- A hollow pivot: the left end of a patrol robot's crossbeam swings on it, through 120°, and the beam's cables pass through it.
- Datum: outer face of the post's spar, z = 0, with z pointing away from the beam.
- Spar: 12 mm thick, 23 mm bore, four M4 threads on a 33 mm circle.
- Bearing in the beam: 20 x 32 x 7 mm, from z = −17 to −24. Its inner ring needs a shoulder at z = −17.
- Cables: two of 5 mm, one of 3 mm, one of 2.5 mm, in a slit rubber sleeve 13 mm inside and 15 mm outside. They arrive with their plugs on, each narrower than the sleeve.
- Radial load up to 100 N as the beam swings, and 1350 N when the shoulder drive stalls against the beam's end stop: its peak of 30 N m on a pin 24 mm from the axis adds 1250 N. End push up to 80 N. Damp, no repainting.
- 100 a year.

The cables set this part, not the load. Their sleeve needs a 15 mm bore, which leaves a 2.5 mm wall under the 20 mm bearing. At the journal's root, 1350 N acts at 3.5 mm, which gives 9 MPa in bending and 19 MPa in shear; 303 yields at about 200 MPa. The plugs pass the bare bore one by one before the sleeve goes in, the widest first. Beside the cables already through, the bore has room for a plug 9.5 mm across, so the other three must be no larger.

From the beam side there is a 9 mm journal, turned 0.01 mm under 20 so that the bearing slides on. A step up to 22.97 mm forms the ring's shoulder and continues through the spar as its pilot. A 42 mm flange, 4 mm thick, takes four M4 screws. The pilot carries the radial load. The screws clamp, and hold the end push, 20 N each, and the tilt: 1350 N at 20.5 mm from the flange pulls at most 450 N on one screw. A tightened M4 clamps with over 2000 N, so the flange stays down.

The bore's mouth at the flange has a 1 mm chamfer, which leads the rubber sleeve in.

All of it is round, so it is turned from bar, and only the flange is drilled. 303 machines freely and needs no plating that would upset the fit.

CAD program (CadQuery, mm):

```python
"""Cable stub."""

import cadquery as cq

CLEAR = {2.9: 3.4, 3: 3.4, 3.5: 4, 4: 4.5, 5: 5.5, 6: 6.6}
SEAT_FIT, SLIP_FIT = 0.01, 0.03  # off the shaft: in a bearing, in a hub
LEAD_IN = 0.5
POST_X = 135
SPAR_T = 12
BLOCK_X = 130
SHAFT_D = 20
SPACER_D = 23
STUB_FLANGE_D, STUB_FLANGE, STUB_SCREWS, STUB_END, CABLE_BORE = 42, 4, (4, 33, 45), 121, 15

SHAFT_END = POST_X + SPAR_T


def stub(diameter):
    """z = 0 is the spar's outer face."""
    shoulder, end, journal = BLOCK_X - SHAFT_END, STUB_END - SHAFT_END, (SHAFT_D - SEAT_FIT) / 2
    pilot, bore = (SPACER_D - SLIP_FIT) / 2, diameter / 2
    count, screw_circle, start = STUB_SCREWS
    body = (
        cq.Workplane("XZ")
        .polyline([
            (bore + LEAD_IN, end),
            (journal - LEAD_IN, end),
            (journal, end + LEAD_IN),
            (journal, shoulder),
            (pilot, shoulder),
            (pilot, 0),
            (STUB_FLANGE_D / 2, 0),
            (STUB_FLANGE_D / 2, STUB_FLANGE),
            (bore + 1, STUB_FLANGE),
            (bore, STUB_FLANGE - 1),
            (bore, end + LEAD_IN),
        ])
        .close()
        .revolve(360, (0, 0), (0, 1))
    )
    screws = (
        cq.Workplane("XY")
        .polarArray(screw_circle / 2, start, 360, count)
        .circle(CLEAR[4] / 2)
        .extrude(STUB_FLANGE)
    )
    return body.cut(screws)


def make_cable_stub():
    """The left one: its smooth, lined bore passes the trunk cables."""
    return stub(CABLE_BORE)


result = make_cable_stub()
```
